This is the fixed, cabinet-side member of a three-rail drawer slide. Positions are from its front end (x), centre line (y) and the cabinet wall (z).

- Guides two rows of 4.76 mm balls at y ±19.2, z 5.55, with centres running from x 14 to 193.
- The balls sit in cages 8.2 mm deep and 3.1 mm high. Each cage must stop with its front end at x 8, under 75 N.
- The cages and a middle rail 34.8 mm wide, 40.8 mm over its rear end, must go in first.
- Holds a rubber bumper, 7 mm long and 8.7 mm high, centred at x 291. The middle rail pushes it rearward with 150 N at z 5.
- Cabinet holes lie on a 32 mm grid from x 35, for 4 mm wood and 6.3 mm system screws.
- Cabinet width varies by 0.5 mm.
- Length 300 mm; the drawer's face lies at z 12.7.
- Carries 135 N acting 155 mm ahead of its front.
- Dry rooms, greased; 500,000 a year.

The section is constant and long, so I roll it from 1.21 mm S355-class strip, punched in the coil, and zinc plate it. Each flange carries a raceway of 2.45 mm radius, just over the ball's 2.38. The strip keeps its thickness there, so a bead 0.3 mm high shows outside. Lips turned in by 3.9 mm leave 8.8 mm of depth, which shuts in the 8.2 mm cages.

The front stops are lugs cut from the web, 4.5 mm wide and struck edge on: 75 × 4 / (1.21 × 4.5² / 6) = 73 MPa. Where they leave the web the push also twists them, and that governs: 75 × 3.4 / (0.28 × 4.5 × 1.21²) = 138 MPa of shear, against the 355 / √3 = 205 MPa at which S355 yields. They stay flat until the cages are in, then fold up.

At the rear a tab 15 mm wide holds the bumper, with barbs on its edges to keep it down. The push bends it to 150 × 4.5 / 3.66 = 184 MPa.

Three groups of holes sit at x 35, 163 and 259. The last lies on a tongue 45 mm long, cut free on three sides, which flexes to take up the cabinet's error.

The model, in CadQuery:

```python
"""Outer rail. Cabinet member. Its two front stops lie flat until the middle rail and the outer cages are in."""

from math import acos, cos, degrees, radians, sin
import cadquery as cq

LENGTH, HEIGHT, SIDE_SPACE = 300, 45.5, 12.7  # fills the standard 1/2 inch gap between cabinet and drawer
BALL, RACE_R = 4.76, 2.45  # 3/16 inch ball, and raceway radius
PLAY = 0.02  # at each raceway of the inner and middle rails; the balls are graded to each lot of plated rails
PRELOAD = 0.02  # the outer flanges spring onto their balls by so much beyond that play: both rows roll, loaded or not
TRACK = BALL + 2 * PLAY
SCREW, SYSTEM, SLOT = 4.5, 6.4, 9.5  # holes for 4 mm wood screws and 6.3 mm system screws, heads to 8 x 2.5; length of a slot
T, R = 1.21, 1  # the rails' strip, in the first stock gauge over 1 mm, and its inside bend radius
CORNER = R + T
LUG_W = 4.5  # width of the steel stops along the rail
OUTER_W, LIP = 11.2, 3.9
BEAD = 21  # half the raceway's arc; the strip keeps its thickness, so a bead 0.3 high runs along the flange
BEAD_HALF, BEAD_H = (CORNER + RACE_R) * sin(radians(BEAD)), (CORNER + RACE_R) * (1 - cos(radians(BEAD)))
TAB_X, TAB_W, TAB_H, NOTCH_X, NOTCH_W = 291, 15, 10.2, 289, 22.5
BARB, BARB_L, BARB_AT = 0.6, 2, 6  # on the tab's edges, from its tip
TONGUE_X, TONGUE_L, TONGUE_W, TONGUE_CUT, TONGUE_R = 236, 45, 14.6, 3.2, 2.5
STOP_X, STOP_Y, STOP_H, STOP_CUT = 8, 18.5, 6.5, 1.3  # front stops of the outer cages, and the slot punched round each
GRID_X, GRID = 35, 32  # System 32, with the rail 2 behind the cabinet's edge
GROUP = [(-13.5, SLOT, SCREW), (0, SYSTEM, SYSTEM), (11.5, SCREW, SCREW)]
OUTER_HOLES = [(GRID_X + GRID * n + x, 0, *size) for n in (0, 4, 7) for x, *size in GROUP] + [(280, 0, SCREW, SCREW)]
INNER_H = 24
GROOVE_IN = 30
INNER_ROW = INNER_H / 2 - (CORNER + RACE_R) * (1 - cos(radians(GROOVE_IN))) + TRACK / 2
INNER_DEPTH = SIDE_SPACE - CORNER - (CORNER + RACE_R) * sin(radians(GROOVE_IN))
OUTER_ROW = HEIGHT / 2 - T - BALL / 2 + PLAY + PRELOAD
FLOOR, CREST = OUTER_ROW - TRACK / 2, INNER_ROW + TRACK / 2 + T  # outside of the middle rail's wave
WAVE = degrees(acos(1 - (CREST - FLOOR) / (2 * RACE_R + T)))
OUTER_DEPTH = INNER_DEPTH - (2 * RACE_R + T) * sin(radians(WAVE))
OUTER_STEPS = [(HEIGHT / 2 - BEAD_H - CORNER, 90, R), (OUTER_DEPTH - BEAD_HALF - CORNER, -BEAD, R), (0, 2 * BEAD, RACE_R),
               (0, -BEAD, R), (OUTER_W - OUTER_DEPTH - BEAD_HALF - CORNER, 90, R), (LIP - CORNER, 0, 0)]


def section(steps, t):
    """Half of the strip's section, from the middle of the web to the lip."""
    x, y, way = 0, t / 2, 0
    path = [(x, y, way, False)]  # along the middle of the strip; True marks the midpoint of an arc
    for flat, angle, r in steps:
        if flat:
            x, y = x + flat * cos(way), y + flat * sin(way)
            path.append((x, y, way, False))
        if angle:
            turn = radians(angle) / 2
            chord = 2 * (r + t / 2) * sin(abs(turn) / 2)
            for midway in (True, False):
                x, y = x + chord * cos(way + turn / 2), y + chord * sin(way + turn / 2)
                way += turn
                path.append((x, y, way, midway))

    points = [(x + side * sin(way), y - side * cos(way), midway)
              for side, row in ((t / 2, path), (-t / 2, path[::-1])) for x, y, way, midway in row]
    outline = cq.Workplane("YZ").moveTo(*points[0][:2])
    through = None
    for x, y, midway in points[1:]:
        if midway:
            through = (x, y)
        elif through:
            outline = outline.threePointArc(through, (x, y))
            through = None
        else:
            outline = outline.lineTo(x, y)
    return outline.close()


def tab(plane, root, x, height, width):
    """A tab that leaves the web at root and stands up at x."""
    inside, outside = x - T / 2, x + T / 2
    return (
        cq.Workplane(plane)
        .moveTo(root, 0)
        .lineTo(inside - R, 0)
        .tangentArcPoint((outside, CORNER), relative=False)
        .lineTo(outside, height)
        .lineTo(inside, height)
        .lineTo(inside, CORNER)
        .tangentArcPoint((inside - R, T), relative=False)
        .lineTo(root, T)
        .close()
        .extrude(width / 2, both=True)
    )


rail = section(OUTER_STEPS, T).extrude(LENGTH).mirror("XZ", union=True)

# Round holes and slots through the web
for x, y, along, across in OUTER_HOLES:
    hole = cq.Workplane("XY").center(x, y)
    hole = hole.circle(along / 2) if along == across else hole.slot2D(along, across)
    rail = rail.cut(hole.extrude(SIDE_SPACE))

# round the screw tongue, which flexes to take up errors in the cabinet's width
front, rear = TONGUE_X - TONGUE_CUT / 2, TONGUE_X + TONGUE_L - TONGUE_CUT / 2
y = (TONGUE_W + TONGUE_CUT) / 2
bend = TONGUE_R + TONGUE_CUT / 2
tongue_cut = (
    cq.Workplane("XY")
    .moveTo(rear, y)
    .lineTo(front + bend, y)
    .tangentArcPoint((front, y - bend), relative=False)
    .lineTo(front, bend - y)
    .tangentArcPoint((front + bend, -y), relative=False)
    .lineTo(rear, -y)
    .offset2D(TONGUE_CUT / 2)
    .extrude(T)
)
notch = (
    cq.Workplane("XY")
    .center(LENGTH, 0)
    .rect(2 * (LENGTH - NOTCH_X), NOTCH_W)
    .extrude(T)
    .edges("|Z")
    .fillet(T)
)
rail = rail.cut(tongue_cut).cut(notch)

# A pair of lugs, cut out of the web toward its centre and bent up at STOP_Y. A cage strikes them edge on.
lug_x, root = STOP_X - LUG_W / 2, -STOP_Y - R - T / 2
window = (
    cq.Workplane("XY")
    .box(LUG_W + 2 * STOP_CUT, STOP_H + STOP_CUT, 1.5 * T, centered=(True, False, False))
    .translate((lug_x, root, 0))
)
lug = tab("YZ", root - 0.1, -STOP_Y, STOP_H, LUG_W).translate((lug_x, 0, 0))
rail = rail.cut(window).cut(window.mirror("XZ")).union(lug).union(lug.mirror("XZ"))

rail = rail.union(tab("XZ", NOTCH_X, TAB_X, TAB_H, TAB_W))
barb = (
    cq.Workplane("YZ", origin=(TAB_X, 0, TAB_H - BARB_AT))
    .polyline([(TAB_W / 2, 0), (TAB_W / 2 + BARB, 0), (TAB_W / 2, BARB_L)])
    .close()
    .extrude(T / 2, both=True)
)
rail = rail.union(barb).union(barb.mirror("XZ"))

result = rail
```
